- Two of these hold the fixed shaft on which a robot's sprung drive wheels rock.
- Datum: the shaft's axis at the robot's centre line. The shaft is 12 mm h6, hardened, and lies level across the robot.
- The chassis plate's top face is 23 mm below the axis. The plate is 6.35 mm steel and can be reached from underneath.
- One block sits on each side, with its middle 91 mm from the centre line.
- The rocker's bush flange begins 111.5 mm from the centre line, and the block's outer end is its inward stop.
- The shaft must neither turn nor slide.
- Load on a block: up to 400 N upwards and 150 N fore and aft, reversing in use.
- Dust from the floor; dry.
- 200 a year.

The load pulls the block off its plate, so screws from below have to hold it and a bore has to hold the shaft. A sawn bar of 6061-T6 with drilled holes does both, with no milling.

The block is 40 mm long, 20 mm deep and 35 mm high. Its outer end comes to 111 mm, which leaves the rocker's flange 0.5 mm of play.

The bore is drilled under size and reamed to 12.03 mm, a close slide for the shaft. An M5 set screw from the top has 6 mm of thread above the bore and keeps the shaft from turning and sliding.

Two M5 threads enter from below, 12 mm either side of the middle and 11 mm deep. Their drilled ends stop about 2 mm under the bore. The upward load is 200 N a screw, and the fore and aft load at 23 mm adds about 170 N: little for an M5.

CAD program (build123d, mm):

```python
"""Pivot block. The origin is the middle of its underside, 23 below the shaft's axis and 91 from the robot's centre line; x runs along the shaft and z up."""

from build123d import *

LOW = (Align.CENTER, Align.CENTER, Align.MIN)
X = Vector(1, 0, 0)
Z = Vector(0, 0, 1)
SIDES = (1, -1)
PITCH = {3: 0.5, 4: 0.7, 5: 0.8, 6: 1, 8: 1.25}
TAP_DRILL, PIN_PLAY = {3: 2.5, 4: 3.3, 5: 4.2, 6: 5, 8: 6.8}, 0.03
PIVOT_H = 23
PIVOT_D = 12
PIVOT_BLOCK = (40, 20, 35)
PIVOT_BOLTS = [(s * 12, 0) for s in SIDES]


def spot(at, way=(0, 0, 1), x=None):
    """The place at a point whose z looks along way."""
    way = Vector(way).normalized()
    return Plane(at, x_dir=x or (Vector(0, 1, 0) if abs(way.Y) < 0.5 else Vector(0, 0, 1)).cross(way), z_dir=way).location


def rod(at, way, d, length):
    return Solid.make_cylinder(d / 2, length, Plane(spot(at, way)))


def turned(profile):
    """A round piece about z, from its half section (radius, z)."""
    with BuildPart() as piece:
        with BuildSketch(Plane.XZ):
            Polygon(*profile, align=None)
        revolve(axis=Axis.Z)
    return piece.part


def drilled_depth(size, thread):
    return thread + 3 * PITCH[size]


def tapped(at, way, size, thread):
    """A blind tapped hole with the drilled room and the drill's point under it."""
    r, deep = TAP_DRILL[size] / 2, drilled_depth(size, thread)
    return turned([(0, 0), (size / 2, 0), (size / 2, thread), (r, thread), (r, deep), (0, deep + 0.6 * r)]).moved(spot(at, way))


PIVOT_THREADS = [((x, y, 0), (0, 0, 1), 5, 11) for x, y in PIVOT_BOLTS]

length, _, height = PIVOT_BLOCK
with BuildPart() as block:
    Box(*PIVOT_BLOCK, align=LOW)
    add(rod((-length / 2, 0, PIVOT_H), X, PIVOT_D + PIN_PLAY, length), mode=Mode.SUBTRACT)
    chamfer(block.edges().filter_by(GeomType.CIRCLE), 0.5)
    add([rod((0, 0, height), -Z, 5, height - PIVOT_H), *(tapped(*hole) for hole in PIVOT_THREADS)], mode=Mode.SUBTRACT)

result = block.part
```
